This member closes the lower front of a small transport robot's welded frame and holds the bottom of its front skin. Measured from the inner face of that skin, two caster plates, whose front edges run from 125 to 200 mm either side of centre, butt against the member's rear 20 mm back; each pushes up with as much as 350 N. A base plate lies on top, 126 mm above the floor, and two posts 20 mm square stand on the member itself at 325 mm centres. The skin is held by two M4 screws from the front, 250 mm apart and 116 mm above the floor. A scanner looks out underneath, through a window that reaches up to 105 mm. Indoors, sometimes wet; 200 a year.

Between the scanner's window at 105 mm and the base plate at 126 mm there are 21 mm of height, and 20 mm of depth between skin and caster plates. A 20 x 20 x 2 square tube fills that space and leaves the window 1 mm clear. S235 welds readily to plates and posts.

The load is small: 350 N enters about 14 mm inside each post, so the bending moment is 4.9 N m and the stress under 10 MPa. The tube is sawn to 345 mm, which ends it flush with the outer faces of the posts.

A 2 mm wall is too thin to tap for M4. Two 6 mm holes in the front wall, 250 mm apart, take rivet nuts instead. They are drilled in a jig before welding. The coating goes on with the whole frame, and the nuts follow it.

The part in build123d (millimetres):

```python
"""Front tube, about its own middle: x to the right, y ahead, z up. The skin's inner face is at y = 10 and the floor at z = -116."""

from build123d import *

SIDES = (1, -1)  # right, left
AHEAD = (0, 1, 0)
RIVET_HOLE = {4: 6, 5: 7}
TUBE = 20
TUBE_WALL = 2
TUBE_R = 3
POST_X = 162.5
FRONT_SCREW_X = 125


def on(point, normal):
    """A place whose z points along the normal."""
    return Location(Plane(point, z_dir=normal))


def tube_section():
    with BuildSketch(Plane.YZ) as box:
        RectangleRounded(TUBE, TUBE, TUBE_R)
        RectangleRounded(TUBE - 2 * TUBE_WALL, TUBE - 2 * TUBE_WALL, TUBE_R - TUBE_WALL, mode=Mode.SUBTRACT)
    return box.sketch


def tube(length, *holes):
    """Square tube along x. Each hole is (diameter, x, wall, height) and passes the one wall that faces that way."""
    with BuildPart() as piece:
        extrude(tube_section(), length / 2, both=True)
        for d, x, way, rise in holes:
            with Locations(on(Vector(x, 0, rise) + Vector(way) * TUBE / 2, way)):
                Hole(d / 2, TUBE_WALL + 1)
    return piece.part


result = tube(2 * POST_X + TUBE, *[(RIVET_HOLE[4], side * FRONT_SCREW_X, AHEAD, 0) for side in SIDES])
```
